This cover closes the rear of an exoskeleton's left inner shoulder drive, indoors, against dust and knocks; two are needed a year. From the drive's axis on the beam's rear face, with X along the beam arm and Y towards its upper edge, the beam is 10 mm thick with an end of 58 mm radius and an arm 84 mm wide; the drive is 98 mm across and 59.5 mm high, a 52 mm motor sleeve rises from its middle, and a 6.5 mm lead leaves it along X, 74.5 mm up. M4 screws come through the beam at (76, 26), (76, −26) and (144, −26), the lead, with its plug on, departs beyond X 165 near Y 30, and a lifting block, 20 mm wide and deep, runs from (118, 6) across the beam's upper edge to (76, 66), leaning 35° from Y towards the axis; a lifting eye, 36 mm wide, stands on its outer end. In front, a second cover meets this one beside the arm, along the upper edge only as far as X 102, and the shoulder's disc swings past 1 mm ahead of the beam.

The cover has to follow a round drive, a tapering arm and several openings. At two a year I print it in PA12 with 1.4 mm walls, and at least 2.6 mm in the cone and collar.

Its plan is a teardrop of 68 mm radius, narrowing to 110 mm width at X 165. The skirt runs down past the beam to its front face, 1 mm short of the disc. The roof is at 64 mm, 3 mm clear of the drive inside, and a cone rises to a 52.8 mm collar, 0.4 mm clear of the sleeve. A ridge 18 mm wide makes room for the lead.

The end wall is open where the beam leaves. A 10 mm slot there runs out to the rim, so the cover goes on over a lead that already has its plug. A 22 mm notch clears the lifting block, and widens to 42 mm beyond the block's end for the eye.

The skirt alone would let dust in past the beam: through 8.6 mm round the beam's end, up to 16 mm in front along the arm's upper edge from X 102 to the end wall, and 11.6 mm on each side of the arm in the end wall. So a 1.4 mm ledge inside the skirt lies on the beam's rear face, 6 mm over its edge and 3 mm clear of the drive.

Two openings are needed to get the cover on: the 10 mm slot below the lead, and the notch, which leaves up to 19 mm beside the lifting block, 10 mm in front of it and 4 mm behind it. I close them with self-adhesive closed-cell foam, 2 mm wider than each gap and reaching no further than the beam's front face. It goes in once this cover is on, before the second cover and the eye. In front of the block it spans the whole notch and reaches in to the beam's edge, because the ledge is notched there too. Whether 1.4 mm walls take the knocks is untried; the first print must show it.

Three 10 mm bosses reach from the beam to the roof and hold M4 heat-set inserts.

CAD program (CadQuery, mm):

```python
"""Shoulder housing left."""

import math
import cadquery as cq

SHOULDER_H = 515
INNER_X = 290  # inner shoulder axis
WALL = 1.4  # printed shells
CLEAR = {3: 3.4, 4: 4.5, 5: 5.5, 6: 6.6, 8: 9}
INSERT_D, INSERT_L, BOSS_D = 5, 8, 10  # M4 heat-set insert and its boss
CARRIER_T = 10  # every plate that carries a drive
SLEEVE_ROOT = 52
COLLAR_BORE = SLEEVE_ROOT + 0.8
BEAM_SLOPE = 35
BEAM_ARM = 42  # half the arm's width
BEAM_END_R = 58
LEDGE_LAP = 6  # of the housing's ledge, over the beam's edge
EYE_X = 190
EYE_LOW = 452
EYE_BLOCK = (20, 74, 20)
HOUSING_R = 68
HOUSING_END = 165
HOUSING_END_HALF = 55
HOUSING_Z = 64
HOUSING_SCREWS, HOUSING_CABLE = [(76, 26), (76, -26), (144, -26)], (30, 42)
LOW = (True, True, False)


def polar(r, degrees):
    return r * math.cos(math.radians(degrees)), r * math.sin(math.radians(degrees))


def turned(profile):
    """A solid turned about Z from a profile of points (diameter, z)."""
    points = [(d / 2, z) for d, z in profile]
    return cq.Workplane("XZ").polyline(points).close().revolve(360, (0, 0, 0), (0, 1, 0))


def housing_plan(inset, z=0):
    """The inner shoulder's teardrop, with X down the beam."""
    r, half = HOUSING_R - inset, HOUSING_END_HALF - inset
    (x, y), end = polar(r, 84), HOUSING_END - inset
    return (
        cq.Workplane(origin=(0, 0, z))
        .moveTo(x, y)
        .threePointArc((-r, 0), (x, -y))
        .lineTo(end, -half)
        .lineTo(end, half)
        .close()
    )


def housing_body(inset):
    sections = (
        (-CARRIER_T, 0),
        (HOUSING_Z - 12 - inset / 2, 0),
        (HOUSING_Z - inset, 12 - inset / 2),
    )
    wires = [housing_plan(inset + edge, z).val() for z, edge in sections]
    return cq.Workplane(obj=cq.Solid.makeLoft(wires, True))


# the body, then the room in it
cone = turned([(0, HOUSING_Z), (112, HOUSING_Z), (60, 86), (58, 89), (0, 89)])
# ridge over the motor cable
ridge = cq.Workplane(origin=(55, 0, HOUSING_Z)).box(70, 18, 15, centered=LOW)
housing = housing_body(0).union(cone).union(ridge).cut(housing_body(WALL))

cone_room = turned([(0, 60), (104, 60), (104, HOUSING_Z), (COLLAR_BORE, 85.5), (COLLAR_BORE, 89), (0, 89)])
ridge_room = cq.Workplane(origin=(55, 0, 60)).box(
    70 - 2 * WALL, 18 - 2 * WALL, HOUSING_Z + 15 - WALL - 60, centered=LOW
)
housing = housing.cut(cone_room).cut(ridge_room)

# ledge on the beam's rear face: it keeps out dust that comes up between beam and skirt
ledge = (
    housing_plan(WALL / 2)
    .extrude(WALL)
    .cut(cq.Workplane().circle(BEAM_END_R - LEDGE_LAP).extrude(WALL))
    .cut(
        cq.Workplane(origin=(HOUSING_END / 2, 0, 0))
        .rect(HOUSING_END, 2 * (BEAM_ARM - LEDGE_LAP))
        .extrude(WALL)
    )
)
housing = housing.union(ledge)

# the beam and the cable leave here
beam_exit = (
    cq.Workplane(origin=(HOUSING_END, 0, 0.3))
    .rect(12, 2 * HOUSING_END_HALF - 2 * WALL)
    .extrude(-12)
)
# open to the rim, so that the housing goes over a lead that has its plug
cable_exit = (
    cq.Workplane("YZ", origin=(HOUSING_END, 0, 0))
    .center(HOUSING_CABLE[0], 0)
    .slot2D(2 * HOUSING_CABLE[1] + 10, 10, 90)
    .extrude(-6)
)
# notch for the lifting block, wider beyond its end for the lifting eye
notch = (
    cq.Workplane(origin=(INNER_X - EYE_X, EYE_LOW + EYE_BLOCK[1] - SHOULDER_H, EYE_BLOCK[2] + 4))
    .rect(EYE_BLOCK[0] + 2, 100)  # long enough to clear the ledge too
    .extrude(-40)
    .center(0, 20)
    .rect(42, 40)
    .extrude(-40)
    .rotate((0, 0, 0), (0, 0, 1), BEAM_SLOPE)
)
housing = housing.cut(beam_exit).cut(cable_exit).cut(notch)

screws = cq.Workplane().pushPoints(HOUSING_SCREWS)
bosses = screws.circle(BOSS_D / 2).extrude(HOUSING_Z - 1)
housing = housing.union(bosses)

inserts = cq.Workplane().pushPoints(HOUSING_SCREWS).circle(INSERT_D / 2).extrude(INSERT_L)
screw_ends = cq.Workplane().pushPoints(HOUSING_SCREWS).circle(CLEAR[4] / 2).extrude(INSERT_L + 3)
housing = housing.cut(inserts).cut(screw_ends)

result = housing
```
